This cover closes the front of a vacuum pump and turns its cooling air downward. Datum: shaft axis and rear hood's seam; x right, y up, z forward, in mm.
- Rear hood at the seam: 250 wide with bowed sides, 171 high, plus an arch up to y 110. Its tongue, set in 1.75, reaches z 5.2. Eleven grooves a side, 2.2 deep and 13 apart from y −65 to 65, run along the hood and its tongue.
- Pump cylinder with cooling fins, behind the valve housing: up to z 24, within x ±109 and y −86 to 101.
- Valve housing: 192 × 150 up to z 44, then 184 × 142 up to z 87. M5 threads at (±77, 13, 88), (0, −3, 100) and (0, ±65, 100).
- Regulator knob at (−52.5, 34): 50 across, rear edge back to z 99.5. Air enters round it through at least 110 mm².
- Exhaust disc at (61, −15): 40 across, from z 110.5; its stem reaches z 120. Air leaves round it at an estimated 145 °C at most.
- Rating plate, 59 × 37, readable from the front.
- Comes off forward with hand tools, knob in place.
- 3,000 a year.

The hood has to pass two valves, five screws and the cooling air, and still lift straight off. Moulding makes that shape in one piece, with all openings along the pull. PA6-GF30 stands the hot exhaust; walls are mostly about 3 mm.

At the seam a rebate takes the rear hood's tongue with 0.25 mm of play, which lines up the two outsides. Underneath, an opening 79 mm long, and 212 mm wide at the seam, lets the cooling air out.

Each valve sits in a recess about 57 mm wide with a 53 mm hole in its floor. The knob clears the hole by 1.7 mm all round, which leaves about 270 mm² for air. The exhaust disc has more than 8 mm round it. The bowed front stands 124 mm out in the middle and about 122 mm beside the disc, so the lifted stem stays behind it. The hot disc itself lies open to a finger, about 10 mm behind the front, and can burn it. A hot-surface sign about 10 mm below the recess warns of that, though it doesn't keep the finger out. It is a triangle about 18 mm high, where 15 is the least that will do, with three waves of heat over a bar. It is moulded 0.8 mm proud of its flat, so it can't peel off, and its raised lines are hot-stamped yellow to stand out from the hood.

Three screws sit in deep wells with 3 mm floors, and two in shallow recesses on tubes 12 mm long. Horizontal grooves run out on the bowed face, and two flats at their depth take the rating plate and the hot-surface sign.

CAD program (CadQuery, mm):

```python
"""Front hood."""

import math
import cadquery as cq

SEAM = 378
REGULATOR_AT, BLOW_OFF_AT = (-52.5, 34), (61, -15)
VALVES = [REGULATOR_AT, BLOW_OFF_AT]
WELLS, HOOD_TUBES = [(-77, 13), (77, 13), (0, -3)], [(0, 65), (0, -65)]
HALF_WIDTH, HALF_HEIGHT, SIDE_R, ARCH_R, ARCH_TOP, CORNER_R = 125, 85.5, 520, 195, 110, 5
HOOD_WALL = 3
LAP = 6
REBATE_INSET = 1.5
RIB_PITCH, GROOVE_DEPTH, GROOVE_FLOOR = 13, 2.2, 1.2
GROOVES = [RIB_PITCH * k for k in range(-5, 6)]
BELLY = 212
NOSE_LENGTH, NOSE_STRAIGHT, NOSE_INSET, NOSE_TOP_TAPER, NOSE_R = 124, 14, 18.5, 1.5, 840
NOSE_GROOVE_DEPTH, NOSE_GROOVE_FLOOR, NOSE_GROOVE_ANGLE = 5, 3, 25
VALVE_OPENING, VALVE_PASSAGE, WELL_D, TUBE_RECESS = 58, 53.5, 14, 10
PLATE_SIZE = (59, 37)
PLATE_AT = (61.5, 46.5)
SIGN_FLAT, SIGN_AT, SIGN_HEIGHT, SIGN_LINE, SIGN_RELIEF = (24, 21), (61, -63.5), 18, 1, 0.8  # just below the hot exhaust disc
MOTOR_LENGTH = 283
CYLINDER_LENGTH = 95
FLANGE_T = 24
END_COVER_T = 14
PAD_TOP = 50
POST_TOP = 62
LOW_POSTS = WELLS[:2]
CYLINDER_DEPTH = MOTOR_LENGTH + FLANGE_T
END_COVER_DEPTH = CYLINDER_DEPTH + CYLINDER_LENGTH
COVER_DEPTH = END_COVER_DEPTH + END_COVER_T
WELL_FOOT = COVER_DEPTH + POST_TOP - SEAM
WELL_FEET = {p: WELL_FOOT - (POST_TOP - PAD_TOP if p in LOW_POSTS else 0) for p in WELLS}
TUBE_SEAT = WELL_FOOT + 12


def cones(places, d, start, end, draft):
    """Drafted bosses or holes along z, d across at their start and narrowing toward their end."""
    length = abs(end - start)
    tip = d / 2 - length * math.tan(math.radians(draft))
    return cq.Workplane().newObject(
        [cq.Solid.makeCone(d / 2, tip, length, cq.Vector(*p, start), cq.Vector(0, 0, end - start)) for p in places]
    )


def side_grooves(inset):
    """The grooves between the side ribs, in section."""
    grooves = []
    for y in GROOVES:
        floor = HALF_WIDTH - inset - SIDE_R + math.sqrt(SIDE_R**2 - y**2) - GROOVE_DEPTH
        half, flank = GROOVE_FLOOR / 2, 2 * GROOVE_DEPTH
        points = [(floor, y + half), (floor, y - half), (floor + flank, y - half - flank), (floor + flank, y + half + flank)]
        grooves += [points, [(-px, -py) for px, py in points]]
    return grooves


def hood_section(z, side, top, corner, ribbed=True):
    """The barrel-sided outline at z, set in at the sides and at top and bottom; if ribbed, with the rear hood's arch and side grooves."""
    height = HALF_HEIGHT - top
    half = HALF_WIDTH - side - SIDE_R + math.sqrt(SIDE_R**2 - height**2)
    outline = cq.Workplane().moveTo(half, height)
    if ribbed:
        rise = ARCH_TOP - HALF_HEIGHT
        foot = math.sqrt(2 * (ARCH_R - top) * rise - rise**2)
        outline = outline.lineTo(foot, height).threePointArc((0, ARCH_TOP - top), (-foot, height))
    outline = (
        outline.lineTo(-half, height)
        .threePointArc((side - HALF_WIDTH, 0), (-half, -height))
        .lineTo(half, -height)
        .threePointArc((HALF_WIDTH - side, 0), (half, height))
        .close()
    )
    section = cq.Sketch().face(outline.val()).vertices(">X or <X").fillet(corner).reset()
    if ribbed:
        for points in side_grooves(side):
            groove = cq.Wire.makePolygon([cq.Vector(px, py, 0) for px, py in points], close=True)
            section = section.face(groove, mode="s")
    return section.moved(cq.Location(cq.Vector(0, 0, z)))


def nose_limit(inset):
    """All that lies behind the bowed front face."""
    return (
        cq.Workplane("XZ", origin=(0, 2 * HALF_HEIGHT, NOSE_LENGTH - NOSE_R))
        .circle(NOSE_R - inset)
        .extrude(4 * HALF_HEIGHT)
    )


def nose_grooves(wall):
    """Straight grooves, which run out of the bowed face, and the flats for the rating plate and the hot-surface sign; with a wall, their backs."""
    floor, spread = NOSE_LENGTH - NOSE_GROOVE_DEPTH - wall, 2 * wall * math.tan(math.radians(45 - NOSE_GROOVE_ANGLE / 2))
    grooves = (
        cq.Workplane(origin=(0, 0, floor))
        .pushPoints([(0, y) for y in GROOVES])
        .rect(2 * HALF_WIDTH, NOSE_GROOVE_FLOOR + spread)
        .extrude(NOSE_GROOVE_DEPTH + 1, taper=-NOSE_GROOVE_ANGLE)
    )
    for place, size in ((PLATE_AT, PLATE_SIZE), (SIGN_AT, SIGN_FLAT)):
        flat = (
            cq.Workplane(origin=(*place, floor))
            .rect(*[side + 1 + 2 * wall for side in size])
            .extrude(NOSE_GROOVE_DEPTH + 1, taper=-10)
        )
        grooves = grooves.union(flat)
    return grooves


def hot_sign():
    """The hot-surface sign, raised on its flat: a triangle with three waves of heat over a bar."""
    sunk = 0.2  # rooted in the flat
    height, radius = SIGN_RELIEF + sunk, SIGN_HEIGHT * 2 / 3
    root = cq.Workplane(origin=(SIGN_AT[0], SIGN_AT[1] - SIGN_HEIGHT / 6, NOSE_LENGTH - NOSE_GROOVE_DEPTH - sunk))
    outside, inside = [
        [(r * math.cos(math.radians(a)), r * math.sin(math.radians(a))) for a in (90, 210, 330)]
        for r in (radius, radius - 2 * SIGN_LINE)
    ]
    sign = root.polyline(outside).close().extrude(height, taper=5)
    sign = sign.cut(root.polyline(inside).close().extrude(height + 1, taper=-5))

    marks = [[(-4.5, -3 - SIGN_LINE), (4.5, -3 - SIGN_LINE), (4.5, -3), (-4.5, -3)]]
    for x in (-2.4, 0, 2.4):
        wave = [(x - 0.35, -2), (x + 0.35, -0.5), (x - 0.35, 1), (x + 0.35, 2.5)]
        marks.append([(px + SIGN_LINE / 2, py) for px, py in wave] + [(px - SIGN_LINE / 2, py) for px, py in wave[::-1]])
    for points in marks:
        sign = sign.union(root.polyline(points).close().extrude(height, taper=5))
    return sign


def front_hood_skin():
    stations = [(0, 0), (NOSE_STRAIGHT, 0.4), (NOSE_LENGTH + 1, NOSE_INSET)]
    skin = (
        cq.Workplane()
        .placeSketch(*[hood_section(z, side, NOSE_TOP_TAPER * z / NOSE_LENGTH, CORNER_R, False) for z, side in stations])
        .loft(ruled=True)
        .intersect(nose_limit(0))
    )
    skin = skin.faces(">Z").edges().fillet(3.5).union(dome(0))

    # the side grooves run out on the taper
    grooves = cq.Workplane()
    for points in side_grooves(0):
        grooves = grooves.polyline(points).close()
    skin = skin.cut(grooves.extrude(NOSE_LENGTH / 2, taper=-0.6)).cut(nose_grooves(0)).union(hot_sign())

    front, floor = NOSE_LENGTH + 1, WELL_FOOT + HOOD_WALL
    skin = skin.cut(cones(VALVES, VALVE_OPENING, front, floor, 1))
    skin = skin.cut(cones(VALVES, VALVE_PASSAGE, floor + 1, min(WELL_FEET.values()) - 1, 1))
    for place, foot in WELL_FEET.items():
        skin = skin.cut(cones([place], WELL_D, front, foot + HOOD_WALL, 1))
        skin = skin.cut(cones([place], 5.7, foot + HOOD_WALL + 1, foot - 1, 1))
    skin = skin.cut(cones(HOOD_TUBES, TUBE_RECESS, front, TUBE_SEAT, 1))
    return skin.cut(cones(HOOD_TUBES, 6, TUBE_SEAT + 1, WELL_FOOT - 1, 1))


def dome(inset):
    """The arch of the rear hood ends on the front hood as part of a sphere."""
    block = cq.Workplane(origin=(0, HALF_HEIGHT - inset - 3, -inset / 3)).box(
        2 * HALF_WIDTH, ARCH_TOP, NOSE_LENGTH, centered=(True, False, False)
    )
    return cq.Workplane(origin=(0, ARCH_TOP - ARCH_R, -2.5)).sphere(ARCH_R - inset).intersect(block)


def front_hood_room():
    stations = [(-1, 4.3), (NOSE_STRAIGHT + 11, 5.2), (NOSE_LENGTH + 1, NOSE_INSET + HOOD_WALL)]
    rebate = (
        cq.Workplane()
        .placeSketch(*[hood_section(z, inset, inset, CORNER_R - inset) for z, inset in ((-2, REBATE_INSET), (LAP + 0.5, REBATE_INSET + 0.2))])
        .loft(ruled=True)
    )
    room = (
        cq.Workplane()
        .placeSketch(*[hood_section(z, side, HOOD_WALL + NOSE_TOP_TAPER * z / NOSE_LENGTH, 2, False) for z, side in stations])
        .loft(ruled=True)
        .intersect(nose_limit(HOOD_WALL))
        .union(dome(HOOD_WALL))
        .union(rebate)
        .cut(nose_grooves(HOOD_WALL - 0.4))
    )
    for places, d in ((VALVES, VALVE_OPENING), (HOOD_TUBES, TUBE_RECESS)):
        room = room.cut(cones(places, d + 4, NOSE_LENGTH + 1, WELL_FOOT, 1))
    for place, foot in WELL_FEET.items():
        room = room.cut(cones([place], WELL_D + 4, NOSE_LENGTH + 1, foot, 1))

    # the cooling air leaves underneath, between lips that clear the fins
    belly = cq.Workplane(origin=(0, -HALF_HEIGHT, -1)).rect(BELLY, 24).extrude(WELL_FOOT - 20, taper=3)
    return room.union(belly)


result = front_hood_skin().cut(front_hood_room())
```
